Between a motor's rotor and its front ball bearing there is a gap of 8 mm that must be held, so that the bearing sets where the rotor lies.

At the rotor end the piece meets a shaft shoulder of 24 mm diameter and, flush with it, the face of a toothed iron core that is one pole of a strong magnet. At the other end it meets the inner ring of a 6204 bearing, 28.6 mm outside; the bearing's shield, just beyond that ring, stands still. The shaft between them is 20.01 mm.

It turns with the shaft at up to 2,000 rpm and carries 120 N along the axis: 70 N of preload and 50 N from the machine. Flux must not leak through it into the bearing. 6,000 a year.

120 N is nothing for a metal ring, so magnetism picks the material: carbon steel would lead flux from the core straight into the bearing. 303 stainless is non-magnetic enough and turns well from bar.

The outside is 28 mm. That covers the 24 mm shoulder and bears on the core round it, yet stays inside the 28.6 mm inner ring, so it can't rub on the standing shield. The bore is 20.05 mm, a slip fit over the 20.01 mm journal.

Length is the size that matters: 8 mm, with the two ends true to each other, because it sets the rotor's place and the bearing's squareness. Chamfers of 0.5 mm ease it onto the shaft.

The model, in build123d:

```python
"""Front spacer."""

from build123d import *

LEAD_IN = 0.5
FRONT_BEARING = (20, 47, 14, 28.6)  # 6204: bore, outside, width, inner ring
FRONT_BEARING_Z = -7
STACK_FRONT_Z = -29
FRONT_SPACER_D = 28
SPACER_PLAY = 0.05
ON_Z = (Align.CENTER, Align.CENTER, Align.MIN)
CIRCLIP_Z = FRONT_BEARING_Z - FRONT_BEARING[2]
FRONT_SPACER_L = CIRCLIP_Z - STACK_FRONT_Z
outside = FRONT_SPACER_D
journal = FRONT_BEARING[0]
length = FRONT_SPACER_L

with BuildPart() as ring:
    Cylinder(outside / 2, length, align=ON_Z)
    Hole((journal + SPACER_PLAY) / 2)
    chamfer(ring.edges().filter_by(GeomType.CIRCLE), LEAD_IN)

result = ring.part
```
